- Floor of a sun tracker's turning head; the head rides on its azimuth drive through it. IP65, outdoors, 300 a year.
- Datum: centre, x right, y rear, mm.
- Above: box 130 × 156, corners R6, side walls 10, end walls 6. Its corner columns fill everything beyond |x| + |y| = 113.5. M5 threads at (±57.5, ±70.5); 3 mm dowels at (61.5, 64.5) and (−61.5, −64.5).
- Below: drive spigot Ø81.95, 9 long, its O-ring 83.2 across; six M4 on Ø91, first at −90°, entering 5.2. A bracket: M4 at x ±15 and ±40, y −63, entering 7.
- Inside: M3 pillars, their studs 6 long, at (−28, −61), (−34, −38), (49, −28), (49, −52); M3 clips at (−37, ±30).
- M12 × 1 vent at (32, 58).
- Load: 250 N, 90 N·m.

Position and sealing decide this plate more than strength. It is milled from 6061 in two set-ups, one for each face.

The 82 mm bore locates the drive. Its lower mouth opens to 84 mm at 30°, wider than the O-ring, so the ring isn't cut on entry.

A groove 2.4 mm wide and 1.35 mm deep takes a 1.78 mm sealing cord. It follows the box's walls and passes inside the corner columns' screws and dowels, which therefore need no seals.

All threads inside that line, except the vent's, are blind. The deepest, for the bracket, goes in 9.75 mm, so 12 mm of plate leaves 2.25 mm closed, or 1.26 mm at the tip of a 118° drill. The same thickness lets the corner screws' heads sink 5.5 mm into the underside with 6.5 mm left to clamp.

CAD program (CadQuery, mm):

```python
"""Floor plate."""

import cadquery as cq
from math import cos, radians, sin, tan

PITCH = {2: 0.4, 3: 0.5, 4: 0.7, 5: 0.8, 6: 1, 8: 1.25}
CLEAR = {2: 2.2, 3: 3.4, 4: 4.5, 5: 5.5, 6: 6.6, 8: 9, 10: 11}
LEAD_IN = 0.5
RING_LEAD_IN, RING_LEAD_ANGLE = 1, 30  # the mouth of a bore that an O-ring enters is wider than the ring
RING_LEAD_L = RING_LEAD_IN / tan(radians(RING_LEAD_ANGLE))
PORT_D = 12
HEAD_W = 130
HEAD_D = 156
HEAD_R = 6
FLOOR_T = 12
CORNER_SCREWS = [(x * 57.5, y * 70.5) for x, y in ((1, 1), (-1, 1), (-1, -1), (1, -1))]
FLOOR_CBORE = 9.5
FLOOR_CBORE_DEEP = 5.5
PILLAR_THREAD = 7
BRACKET_THREAD = 8
CARRIER_THREAD = 6.3
DOWELS, DOWEL_D, DOWEL_DEEP, DOWEL_PRESS = [(61.5, 64.5), (-61.5, -64.5)], 3, 4, 0.02
CORD_GROOVE_W = 2.4
CORD_GROOVE_DEEP = 1.35
CORD_W, CORD_DEPTH, CORD_CORNER = 122, 150, 18
VENT_AT = (32, 58)  # in the floor
CARRIER_PCD = 91
SPIGOT_D = 82
BOARD_AT = (7, -47)
BOARD_HOLES = [(-35, -14), (-41, 9), (42, 19), (42, -5)]
LOOM_CLIPS = [(-37, 30), (-37, -30)]
PILLARS = [(BOARD_AT[0] + x, BOARD_AT[1] + y) for x, y in BOARD_HOLES]
BRACKET_SCREWS = [(x, -63) for x in (-40, -15, 15, 40)]


def polar(r, angle):
    return r * cos(radians(angle)), r * sin(radians(angle))


def circle_of(pcd, count, start=0):
    return [polar(pcd / 2, start + 360 * k / count) for k in range(count)]


def drill(points, d, depth, below=False):
    """Drilled volumes, from the top face down or from the bottom face up."""
    face = cq.Workplane("XY", origin=(0, 0, 0 if below else FLOOR_T))
    return face.pushPoints(points).circle(d / 2).extrude(depth if below else -depth)


def core_d(size, pitch=None):
    return round(size - (pitch or PITCH[size]) + 0.01, 1)


def core_depth(size, depth):
    """Full depth of the tap drill under a blind thread."""
    return depth + 2.5 * PITCH[size]


def tap_blind(points, size, depth, below=False):
    core = drill(points, core_d(size), core_depth(size, depth), below)
    return drill(points, size, depth, below).union(core)


def ream_blind(points, d, depth):
    return drill(points, d, depth).union(drill(points, round(d - 0.2, 1), depth + 0.6))


def ring_lead_in():
    """Opens the mouth of the bore for the drive's spigot."""
    return cq.Workplane(obj=cq.Solid.makeCone(SPIGOT_D / 2 + RING_LEAD_IN, SPIGOT_D / 2, RING_LEAD_L))


def octagon(w, d, corner, r, grow):
    """Octagon with corners rounded to r, then grown on all sides, as a wire on the top face."""
    x, y = w / 2, d / 2
    points = [
        (x, y - corner),
        (x - corner, y),
        (corner - x, y),
        (-x, y - corner),
        (-x, corner - y),
        (corner - x, -y),
        (x - corner, -y),
        (x, corner - y),
    ]
    return (
        cq.Workplane("XY", origin=(0, 0, FLOOR_T))
        .polyline(points)
        .close()
        .offset2D(-r)
        .offset2D(r + grow, "arc")
    )


def cord_groove():
    outer = octagon(CORD_W, CORD_DEPTH, CORD_CORNER, 6, CORD_GROOVE_W / 2).extrude(-CORD_GROOVE_DEEP)
    inner = octagon(CORD_W, CORD_DEPTH, CORD_CORNER, 6, -CORD_GROOVE_W / 2).extrude(-CORD_GROOVE_DEEP)
    return outer.cut(inner)


FLOOR_CARRIER_SCREWS = circle_of(CARRIER_PCD, 6, -90)

floor = (
    cq.Workplane("XY")
    .rect(HEAD_W, HEAD_D)
    .extrude(FLOOR_T)
    .edges("|Z")
    .fillet(HEAD_R)
    .faces("<Z or >Z")
    .edges()
    .chamfer(LEAD_IN)
    .cut(drill([(0, 0)], SPIGOT_D, FLOOR_T))
    .cut(ring_lead_in())
    .cut(drill([VENT_AT], PORT_D, FLOOR_T))
    .cut(cord_groove())
    .cut(tap_blind(FLOOR_CARRIER_SCREWS, 4, CARRIER_THREAD, below=True))
    .cut(drill(CORNER_SCREWS, CLEAR[5], FLOOR_T))
    .cut(drill(CORNER_SCREWS, FLOOR_CBORE, FLOOR_CBORE_DEEP, below=True))
    .cut(ream_blind(DOWELS, DOWEL_D - DOWEL_PRESS, DOWEL_DEEP))
    .cut(tap_blind(PILLARS + LOOM_CLIPS, 3, PILLAR_THREAD))
    .cut(tap_blind(BRACKET_SCREWS, 4, BRACKET_THREAD, below=True))
)

result = floor
```
